Belt drive from a petrol engine to a generator: please do the pulley on the generator's end.

The engine turns at 3200 rpm with a pulley of 112 pitch diameter, and the generator should run at 4480. One cogged V-belt XPA 732, 12.7 × 10, joins them; the shafts are 214.6 apart. The generator takes 8 N m.

Its shaft points down, is 19 in diameter and 19 long below a shoulder, and has a key 6 wide that stands out by 2.5 over a length of 17. The belt's middle must run 10 below the shoulder. An M8 bolt with a washer 44 across closes the shaft's end. A steel platform lies 20 above the shoulder. Dust and grass reach the drive. 200 a year.

Speed fixes the pitch diameter: 112 × 3200 / 4480 = 80. With the 2.8 that the belt stands above its pitch line, the outside is 85.6.

The pulley is 20 wide with the groove in the middle, which puts the belt 10 below the shoulder. The shaft ends 1 short of the lower face, so the washer clamps the pulley and not the shaft. The groove follows ISO 4183 with 34 degrees, right for so small a diameter. It is 13.8 deep and leaves 3.8 free under the belt.

The load is light: 8 N m on a radius of 9.5 is 840 N, or 20 MPa on the key's 2.5 × 17. Aluminium 6061-T6 is enough, and turns quickly. The keyway, 6 wide and 2.8 deep, is broached. Both ends of the groove's rim have small chamfers.

The model, in build123d:

```python
"""Generator pulley, as fitted: z points up, and the shaft's shoulder is at z = 204."""

import math
from build123d import *

LEAD = 0.5  # lead-in chamfer
BELT_W = 12.7
BELT_RISE = 2.8
GROOVE_DEEP = 13.8
CHARGE_BELT = 194
CHARGE_PULLEY = 80
PULLEY_TOP = 204
GENERATOR_SHAFT = 19
GENERATOR_KEYWAY = (6, 2.8)


def outline(points, radius=0):
    """A flat face through the points, its corners rounded."""
    with BuildSketch() as sketch:
        with BuildLine():
            Polyline(*points, close=True)
        make_face()
        if radius:
            fillet(sketch.vertices(), radius)
    face = sketch.face()
    return face if face.normal_at().Z > 0 else -face


def half_section(points):
    """The face to revolve about z, from (radius, z) points."""
    return Plane.XZ * outline(points)


def keyway(bore, width, depth):
    """A hub's keyway toward +x."""
    return outline([(0, -width / 2), (bore / 2 + depth, -width / 2), (bore / 2 + depth, width / 2), (0, width / 2)])


def vee(pitch_d, z):
    """(radius, z) points of a groove SPA, ISO 4183: 34 degrees to a diameter of 118, then 38."""
    r, width = pitch_d / 2 + BELT_RISE, BELT_W / 2
    floor = width - GROOVE_DEEP * math.tan(math.radians(17 if pitch_d <= 118 else 19))
    return [(r, z - width), (r - GROOVE_DEEP, z - floor), (r - GROOVE_DEEP, z + floor), (r, z + width)]


def grooved_rim(pitch_d, low, high, grooves):
    r = pitch_d / 2 + BELT_RISE
    return [(r - 0.5, low), (r, low + 0.5), *[p for z in grooves for p in vee(pitch_d, z)], (r, high - 0.5), (r - 0.5, high)]


CHARGE_LOW = 2 * CHARGE_BELT - PULLEY_TOP
pitch_d = CHARGE_PULLEY
low = CHARGE_LOW
high = PULLEY_TOP
grooves = [CHARGE_BELT]
bore = GENERATOR_SHAFT
key = GENERATOR_KEYWAY
underside = [(GENERATOR_SHAFT / 2, CHARGE_LOW)]

with BuildPart() as part:
    revolve(half_section([*grooved_rim(pitch_d, low, high, grooves), (bore / 2 + LEAD, high), (bore / 2, high - LEAD), *underside]))
    extrude(keyway(bore, *key), high, mode=Mode.SUBTRACT)

result = part.part
```
